This unit joins a robot's pedestal to its first reducer and holds the drive. Datum: pedestal deck z = 0, swing axis x = y = 0, in mm.
- Deck: M8 on a 203 circle at 0, 45, 135, 180, 240, 300°; 8 mm pins at 22, 202°. Opening: radius 74, plus a notch 98 wide to radius 117 towards +y.
- Reducer: body 140, seat z = 45, eight M8 on a 162 circle from 22.5°.
- Gears: 99 across on the axis, 42 across at y = 67.5, both within z = 14 to -2, in grease.
- Bearing 65×7 from z = -3 down; shaft seal 52×7 from z = -14 down, on a 35 mm cable tube that ends at z = -27.
- Motor: face z = -27 at y = 67.5, pilot 70, M5 on a 90 circle. A harness bracket hangs from the same face by two M5 at x = -56.5, y = ±12.
- Arm above: underside z = 80, with a dust ring of radius 108 down to z = 74. Its stop lug passes outside, from radius 124, down to z = 59; a 6 mm pin at 180°, z = 72 locks it to this unit while the encoder is set.
- Stop post at x = 136.5, base z = 27, pushed sideways with 5 kN at z = 67.
- Torque 660 N m, tilt 600 N m. 300 yearly.

The gears run at a fixed centre distance, so the reducer, bearing, seal and motor seats belong in one piece. I cast it in A356 in sand and machine it from both sides.

The bores on the axis step down from 140 through 106, 65, 60 and 52 to 40. All open upward, so they can be bored from one side and stay true to each other. The motor's 70 bore is cut from below. The gear has 3.5 mm of room all round.

Below the deck the case has radius 69 and the motor pad is 87 wide, cut off at radius 112. Both pass the deck's opening with about 5 mm to spare.

A 9 mm collar rises to z = 78. The arm's dust ring runs inside it and the deck screws stand there too, so the arm has to come off before they can be reached. A step outside the collar takes the stop post, with an 18 mm bore for the side load and two M8 threads. A plug hole on the motor's side lets grease in.

The part in CadQuery (millimetres):

```python
"""Shoulder housing. Here z = 0 is the pedestal's sole; the deck, from which the brief measures, is at z = 207."""

import math
import cadquery as cq

ZERO_PIN = 6  # pushed through both links of an axis while its encoder is set
DRAFT = 1
LEAD_IN = 0.5
BEVEL = 1  # where a milled face meets a casting's skin within a hand's reach
PITCH = {5: 0.8, 8: 1.25}  # ISO 261 coarse
CLEAR = {8: 9}  # ISO 273
SHORT_THREAD = 10
STOP_THREAD = 19


def circle_of(count, pcd, first=0, centre=(0, 0)):
    return on_circle(pcd, [first + 360 * k / count for k in range(count)], centre)


def on_circle(pcd, angles, centre=(0, 0)):
    return [(centre[0] + pcd / 2 * math.cos(math.radians(a)), centre[1] + pcd / 2 * math.sin(math.radians(a))) for a in angles]


SHOULDER = dict(length=58, body=140, seat=38, screw=8, screws=circle_of(8, 162, 22.5), thread=16, face_z=290)
O_RING_LEAD = (20, 2.5)  # the taper that lets the spigot's O-ring in, ISO 3601-2
DOWEL = 8
INPUT_OUT = 12
MODULE = 1.5
PINION_TEETH = 26
GEAR_TEETH = 64
MOTOR_OFFSET = MODULE * (PINION_TEETH + GEAR_TEETH) / 2
GEAR_FACE = 14
GEAR_SHOULDER = 2
BEARING_D = 65
BEARING_W = 7
BEARING_FLOAT = 0.5
SEAL_D, SEAL_W = 52, 7  # DIN 3760 35 x 52 x 7
BEARING_FROM = GEAR_FACE + GEAR_SHOULDER
SEAL_FROM = BEARING_FROM + BEARING_W + 4
CASE_END = 40
GEAR_ROOM = 106
CASE_STEPS = [(GEAR_ROOM, BEARING_FROM - 0.5), (BEARING_D, BEARING_FROM + BEARING_W + BEARING_FLOAT), (60, SEAL_FROM), (SEAL_D, SEAL_FROM + SEAL_W), (40, CASE_END)]
PINION_STEPS = [(70, 4.5), (46, CASE_END + 2), (30, CASE_END + INPUT_OUT)]  # (diameter, depth) from the motor's face
PLUG_D = 12
PLUG_PITCH = 1.5
PLUG_DEEP = 14
DECK_Z = 207
DECK_NOTCH_R = 117
DECK_PCD, DECK_DOWEL_ANGLE = 203, 22
DECK_SCREWS, DECK_DOWELS = on_circle(DECK_PCD, (0, 45, 135, 180, 240, 300)), circle_of(2, DECK_PCD, DECK_DOWEL_ANGLE)
COLLAR_R, COLLAR_Z, COLLAR_WALL, COLLAR_FLARE = 121.5, 285, 9, 3
HOUSING_FLOOR_Z, HOUSING_SEAT_R, GEAR_CASE_R, MOTOR_PAD, SCREW_SEAT_D = 221, 92, 68, 87, 17
MOTOR_PAD_R = DECK_NOTCH_R - 5  # both faces are as cast
HOUSING_SEAT_Z = SHOULDER["face_z"] - SHOULDER["seat"]
SHOULDER_GEAR_Z = SHOULDER["face_z"] - SHOULDER["length"] - INPUT_OUT
SHOULDER_MOTOR_Z = SHOULDER_GEAR_Z - CASE_END
SHOULDER_PLUG_Z, GREASE_RIB = 216, 26  # the inlet lies on the motor's side, towards +y
SHOULDER_ZERO_Z = 279
STOP_STEP_X, STOP_STEP_HALF, STOP_STEP_Z = 149, 52, 234
TOWER_X, TOWER_LENGTH = 134, 20
TOWER_FOOT_LENGTH = 25
TOWER_SPIGOT = (18, 10)
TOWER_SCREWS = (-24, 24)
TOWER_FOOT_X = (TOWER_FOOT_LENGTH - TOWER_LENGTH) / 2  # their inner faces are flush
HOLD_SCREW_Y = (-12, 12)
HOLD_X = 56.5


def lean(height, angle=DRAFT):
    return height * math.tan(math.radians(angle))


def outline(points):
    """A closed sketch through (u, v) or (u, v, corner radius)."""
    corners = [p[:2] for p in points]
    sketch = cq.Sketch().polygon([*corners, corners[0]])
    for u, v, radius in (p for p in points if len(p) > 2):
        sketch = sketch.reset().vertices(cq.selectors.NearestToPointSelector((u, v, 0))).fillet(radius)
    return sketch.reset()


def turned(profile, x=0, y=0):
    """Revolves (r, z) points about an upright axis."""
    return cq.Workplane("XZ", origin=(x, y, 0)).placeSketch(outline(profile)).revolve(360, (0, 0, 0), (0, 1, 0))


def hole(body, d, z0, z1, at=((0, 0),), on="XY"):
    return body.cut(cq.Workplane(on).workplane(offset=z0).pushPoints(list(at)).circle(d / 2).extrude(z1 - z0))


def tapped(body, d, z, deep, at):
    """Blind threads from the face at z; the core hole runs three pitches further."""
    body = hole(body, d, z, z + deep, at)
    return hole(body, round(d - PITCH[d] + 0.01, 1), z, z + deep + math.copysign(3 * PITCH[d], deep), at)


def bore(body, d, z0, z1, x=0, y=0, lead=(45, LEAD_IN)):
    """A seat with a lead-in at z0: its angle and its length."""
    way = math.copysign(1, z1 - z0)
    return body.cut(turned([(0, z0), (d / 2 + lean(lead[1], lead[0]), z0), (d / 2, z0 + way * lead[1]), (d / 2, z1), (0, z1)], x, y))


def radial(angle, radius, z):
    """A plane whose z points outward from the upright axis."""
    x, y = math.cos(math.radians(angle)), math.sin(math.radians(angle))
    return cq.Plane(origin=(x * radius, y * radius, z), xDir=(0, 0, -1), normal=(x, y, 0))


SHOULDER_ZERO, SHOULDER_PLUG = [radial(angle, COLLAR_R - lean(z - DECK_Z), z) for angle, z in ((180, SHOULDER_ZERO_Z), (90, SHOULDER_PLUG_Z))]
SHOULDER_GREASE_WAY, TOWER_SEAT_X = COLLAR_R - MOTOR_OFFSET - PINION_STEPS[1][0] / 2 + 4, TOWER_X + TOWER_FOOT_X


def gear_case():
    """The gear case and the motor's pad, under the housing."""
    plan = (
        cq.Sketch()
        .circle(GEAR_CASE_R + 1)
        .push([(0, MOTOR_OFFSET)])
        .rect(MOTOR_PAD, MOTOR_PAD)
        .reset()
        .circle(MOTOR_PAD_R, mode="i")
        .clean()
        .vertices(cq.selectors.BoxSelector((-MOTOR_PAD, MOTOR_OFFSET - 25, -1), (MOTOR_PAD, MOTOR_PAD_R, 1)))
        .fillet(10)
        .reset()
    )
    return cq.Workplane("XY", origin=(0, 0, DECK_Z)).placeSketch(plan).extrude(SHOULDER_MOTOR_Z - DECK_Z, taper=DRAFT)


def housing_casting():
    top_r = COLLAR_R - lean(COLLAR_Z - DECK_Z)
    ledge, floor = SHOULDER_GEAR_Z + INPUT_OUT + 1, SHOULDER_GEAR_Z - CASE_STEPS[0][1] + 3
    body, room, mouth = SHOULDER["body"] / 2 - 3, GEAR_ROOM / 2 - 3, top_r - COLLAR_WALL
    casting = turned([
        (0, DECK_Z), (COLLAR_R + COLLAR_FLARE + lean(1), DECK_Z), (COLLAR_R + COLLAR_FLARE, DECK_Z + 1), (COLLAR_R - lean(COLLAR_FLARE + 1), DECK_Z + COLLAR_FLARE + 1, 8),
        (top_r, COLLAR_Z, 1.5), (mouth, COLLAR_Z, 1.5), (mouth - 1.7, HOUSING_FLOOR_Z, 3), (HOUSING_SEAT_R + 1, HOUSING_FLOOR_Z, 3),
        (HOUSING_SEAT_R, HOUSING_SEAT_Z), (body, HOUSING_SEAT_Z), (body - 1, ledge, 3), (room, ledge), (room - 1, floor, 3), (0, floor),
    ])

    # round the pinion and the grease way
    hump_height, rib_end = ledge - 2 - DECK_Z, COLLAR_R - COLLAR_WALL / 2
    rib = (
        cq.Workplane("XY", origin=(0, (MOTOR_OFFSET + rib_end) / 2, DECK_Z))
        .rect(GREASE_RIB, rib_end - MOTOR_OFFSET)
        .extrude(hump_height, taper=2)
    )
    hump = cq.Workplane("XY", origin=(0, MOTOR_OFFSET, DECK_Z)).circle(31).extrude(hump_height, taper=2).union(rib)
    hump = hole(hump, SHOULDER["body"] + 10, DECK_Z, ledge)

    # the stop's step; its bevel is cast
    step = (
        cq.Workplane("XY", origin=((80 + STOP_STEP_X) / 2, 0, DECK_Z))
        .placeSketch(cq.Sketch().rect(STOP_STEP_X - 80, 2 * STOP_STEP_HALF).vertices().fillet(5).reset())
        .extrude(STOP_STEP_Z - DECK_Z, taper=DRAFT)
        .faces(">Z")
        .edges()
        .chamfer(BEVEL)
    )
    step = hole(step, 2 * (COLLAR_R - 4), DECK_Z, COLLAR_Z)
    return casting.union(gear_case()).union(hump).union(step)


housing = housing_casting()

# the reducer's seat, the rooms of both gears, the bearing's and seal's seats and the motor's
z = SHOULDER_GEAR_Z + INPUT_OUT - 2
housing = bore(housing, SHOULDER["body"], HOUSING_SEAT_Z, z, lead=O_RING_LEAD)
for d, to in CASE_STEPS:
    housing = (bore if d in (BEARING_D, SEAL_D) else hole)(housing, d, z, SHOULDER_GEAR_Z - to)
    z = SHOULDER_GEAR_Z - to
housing = bore(housing, PINION_STEPS[0][0], SHOULDER_MOTOR_Z, SHOULDER_MOTOR_Z + PINION_STEPS[0][1], 0, MOTOR_OFFSET)
for d, deep in PINION_STEPS[1:]:
    housing = hole(housing, d, SHOULDER_MOTOR_Z, SHOULDER_MOTOR_Z + deep, [(0, MOTOR_OFFSET)])
housing = tapped(housing, SHOULDER["screw"], HOUSING_SEAT_Z, -SHOULDER["thread"], SHOULDER["screws"])

# M5, for the motor and the harness bracket beside it
motor_holes = circle_of(4, 90, 45, (0, MOTOR_OFFSET)) + [(-HOLD_X, y) for y in HOLD_SCREW_Y]
housing = tapped(housing, 5, SHOULDER_MOTOR_Z, SHORT_THREAD, motor_holes)

housing = hole(housing, CLEAR[8], DECK_Z, HOUSING_FLOOR_Z, DECK_SCREWS)
housing = hole(housing, SCREW_SEAT_D, HOUSING_FLOOR_Z - 1, HOUSING_SEAT_Z, DECK_SCREWS)
housing = hole(housing, DOWEL, DECK_Z, HOUSING_FLOOR_Z + 1, DECK_DOWELS)
housing = tapped(housing, 8, STOP_STEP_Z, -STOP_THREAD, [(TOWER_SEAT_X, y) for y in TOWER_SCREWS])
housing = bore(housing, TOWER_SPIGOT[0], STOP_STEP_Z, STOP_STEP_Z - TOWER_SPIGOT[1] - 1, TOWER_SEAT_X)
housing = hole(housing, PLUG_D, COLLAR_FLARE, -PLUG_DEEP, on=SHOULDER_PLUG)
housing = hole(housing, PLUG_D - PLUG_PITCH, 0, -SHOULDER_GREASE_WAY, on=SHOULDER_PLUG)
housing = hole(housing, ZERO_PIN, 1, -COLLAR_WALL - 1, on=SHOULDER_ZERO)

result = housing
```
